Two of these hold a back-support post square to the front of a pelvis beam, one on each side of the post. Take the corner where the post's side meets the beam's face as zero, with heights from the post's mid-plane.

- Post: held by two M8 bolts, 30 mm apart. It has three settings: the bolt nearer the beam sits at 55, 85 or 115 mm from the beam.
- Beam: M6 threads 20 mm out from the post's side, 13 mm above and below the middle.
- An 8 mm adjusting spindle crosses 11 mm ahead of the beam. It is turned by hand and needs a bearing here.
- Load on the pair: 38 N·m, tipping the post forward or back.

The same piece should serve left and right. 120 a year.

An angle already has the two square faces this needs, so I saw 42 mm slices from 6 mm aluminium angle and drill both legs. Nothing is milled. Each slice is the same above and below its middle, so one piece turned over serves the other side.

The long leg runs 160 mm along the post. The three settings overlap, so four 8.2 mm holes, at 55, 85, 115 and 145 mm, cover them all. The last has 15 mm to the end. Half of the 38 N·m bends this leg on edge: 19 N·m on 6 x 42 mm is 11 MPa.

The short leg is 40 mm, with two clearance holes for the beam's M6 screws. It is the harder worked, as it bends flat: 19 N·m over the screws' 26 mm pulls one of them with 730 N, 14 mm from the long leg. On half the slice, 21 x 6 mm, that is 81 MPa, about a third of the 240 MPa at which 6061-T6 yields, so I take angle of that alloy. The spindle turns in a plain 8.1 mm hole. It moves slowly and by hand, so a hard anodised bore is bearing enough.

CAD program (FreeCAD, mm):

```python
"""Post cleat."""

import FreeCAD as App
import Part
from FreeCAD import Vector

PORTAL_Y = 620
COLUMN_D = 40
PORTAL_FACE = PORTAL_Y - COLUMN_D / 2
ROD_PAD_T = 8
SK25 = dict(d=25, h=35, w=70, t=24, base=12, tower=38, top=60, pitch=56)
SK20 = dict(d=20, h=31, w=60, t=20, base=10, tower=30, top=51, pitch=42)
SC25_H = 26
ROD_Y = PORTAL_FACE - ROD_PAD_T - SK25["h"]
CARRIAGE_T = 10
CARRIAGE_BACK = ROD_Y - SC25_H
CARRIAGE_FACE = CARRIAGE_BACK - CARRIAGE_T
SWAY_Y = CARRIAGE_FACE - SK20["h"]
FLOAT_Y = SWAY_Y - 51
PELVIS_D = 44
PELVIS_FACE = FLOAT_Y - PELVIS_D / 2
ARM_FLANGE = 22
SPINDLE_D = 8
SPINDLE_Y = PELVIS_FACE - ARM_FLANGE / 2
HIP_REACH = (0, 30, 60)
BACK_POST_T = 12
CLEAT_L, CLEAT_FOOT, CLEAT_T, CLEAT_H, CLEAT_BOLT_YS = 160, 40, 6, 42, (332, 362)  # an angle on each side of the post
CLEAT_SCREWS = [(26, z) for z in (-13, 13)]
CLEAR = {3: 3.4, 4: 4.5, 5: 5.5, 6: 6.6, 8: 9, 10: 11}
X = Vector(1, 0, 0)
Y = Vector(0, 1, 0)


def hole(shape, d, depth, way, points):
    return shape.cut([Part.makeCylinder(d / 2, depth, Vector(*p), way) for p in points])


def outline(corners, z):
    """A face from corners (u, v)."""
    points = [Vector(u, v, z) for u, v in corners]
    return Part.Face(Part.makePolygon(points + points[:1]))


CLEAT_HOLE = 8.2

t = CLEAT_T
profile = outline([(0, 0), (CLEAT_L, 0), (CLEAT_L, t), (t, t), (t, CLEAT_FOOT), (0, CLEAT_FOOT)], -CLEAT_H / 2)
part = profile.extrude(Vector(0, 0, CLEAT_H))
part = hole(part, CLEAT_HOLE, t, Y, [(PELVIS_FACE - y, 0, 0) for y in {y - reach for y in CLEAT_BOLT_YS for reach in HIP_REACH}])
part = hole(part, SPINDLE_D + 0.1, t, Y, [(PELVIS_FACE - SPINDLE_Y, 0, 0)])
part = hole(part, CLEAR[6], t, X, [(0, x - BACK_POST_T / 2, z) for x, z in CLEAT_SCREWS])

result = part
Part.show(result)
```
